Please design the rear closure of a greased spur-gear case. It also keeps a ball bearing from creeping out of its housing.

Take the axle as origin, x toward the pinion. The gear is 176 mm over its tips; the pinion, 96 over its tips, is at x = 132. The front cover has a 2 mm rim that stands 1 mm outside the tips, and two M4 screws at (77, ±58) in ears of 7 mm radius.

Behind is the bearing housing, its face flush with the bearing: outside 62, with a 42 mm axle collar passing through. Four M5 screws sit on an 84 mm circle, at 45 degrees. Beyond the housing's 96 mm flange, 5 mm lies between the part and the hull's wall. Six M5 cap heads, 5 mm high, stand in that gap behind the gears, none within 35 mm of the ears' screws. The gear starts 7 mm in front of the housing's face. Belt teeth run round the axle at radius 92 on the side away from the pinion, then straight on, 92 mm above and below it.

The axle pushes this bearing only inward, so there is no thrust outward. Wet grit outside; four a year.

This is a lid with almost no load, so 1.5 mm sheet is enough, and it leaves 5.5 mm to the gear for the housing's screw heads. Laser-cut 5052 resists the wet and needs no bend.

The outline follows the cover's rim: arcs of radius 91 round the axle and 51 round the pinion. That leaves 1 mm to the belt's teeth. Two ears reach out to the cover's screws.

The central hole is 57 mm. It clears the 42 mm collar by 7.5 all round, yet overlaps the 62 mm bearing by 2.5, which stops the ring. Four 5.5 mm holes share the housing's own screws, so the plate needs none of its own.

A 1.5 mm sheet is too thin for M4 threads. The ears have 5.4 mm holes for pressed-in nuts, whose bodies use the free space behind.

The six cap heads on the hull's wall are as high as the gap, so they would touch the plate, with nothing to spare. Holes over them would let grit into the grease. The hull's designer is therefore asked to fit M5 button heads of the same length there, 2.75 mm high, which leaves 2.25 mm.

The model, in FreeCAD:

```python
"""Track case back."""

import math
import FreeCAD as App
import Part
from FreeCAD import Vector

HOUSING_PCD = 84
TRACK_GEARS = (2, 86, 46)
TRACK_CASE_GAP = 1
TRACK_CASE_T = 2
TRACK_BACK_T = 1.5
TRACK_CASE_LUG = (7, 8)
TRACK_CASE_SCREWS = [(77, -58), (77, 58)]
CLEARANCE = {3: 3.4, 4: 4.5, 5: 5.5, 6: 6.6, 8: 9}  # ISO 273


def polar(radius, angle):
    return radius * math.cos(math.radians(angle)), radius * math.sin(math.radians(angle))


def bolt_circle(diameter, count, start=0):
    return [polar(diameter / 2, start + 360 * k / count) for k in range(count)]


def pierce(shape, points, diameter):
    """Round holes through the plate."""
    holes = [Part.makeCylinder(diameter / 2, TRACK_BACK_T + 2, Vector(x, y, -1)) for x, y in points]
    return shape.cut(holes)


def centres(module, teeth, other):
    return module * (teeth + other) / 2


def make_lug(screw, thickness):
    """Round-ended lug, from inside the gear's disc out to the screw."""
    radius = TRACK_CASE_LUG[0]
    end = Vector(*screw, 0)
    start = end * 0.9
    along = Vector(end).normalize() * radius
    side = Vector(-along.y, along.x, 0)
    wire = Part.Wire([
        Part.makeLine(start - side, end - side),
        Part.Arc(end - side, end + along, end + side).toShape(),
        Part.makeLine(end + side, start + side),
        Part.makeLine(start + side, start - side),
    ])
    return Part.Face(wire).extrude(Vector(0, 0, thickness))


def track_case_outline(over, thickness):
    """Round the tips of gear and pinion; the axle is at the origin."""
    module, gear, pinion = TRACK_GEARS
    gear_disc = Part.makeCylinder(module * (gear + 2) / 2 + over, thickness)
    centre = Vector(centres(*TRACK_GEARS), 0, 0)
    pinion_disc = Part.makeCylinder(module * (pinion + 2) / 2 + over, thickness, centre)
    # Turn the seam to the side that lies inside the gear's disc
    pinion_disc = pinion_disc.rotated(centre, Vector(0, 0, 1), 180)
    lugs = [make_lug(screw, thickness) for screw in TRACK_CASE_SCREWS]
    return gear_disc.multiFuse([pinion_disc] + lugs).removeSplitter()


def make_track_case_back():
    """Lies on the axle housing, and keeps its bearing in."""
    plate = track_case_outline(TRACK_CASE_GAP + TRACK_CASE_T, TRACK_BACK_T)
    plate = pierce(plate, [(0, 0)], 57)
    plate = pierce(plate, bolt_circle(HOUSING_PCD, 4, 45), CLEARANCE[5])
    plate = pierce(plate, TRACK_CASE_SCREWS, 5.4)
    return plate


result = make_track_case_back()
Part.show(result)
```
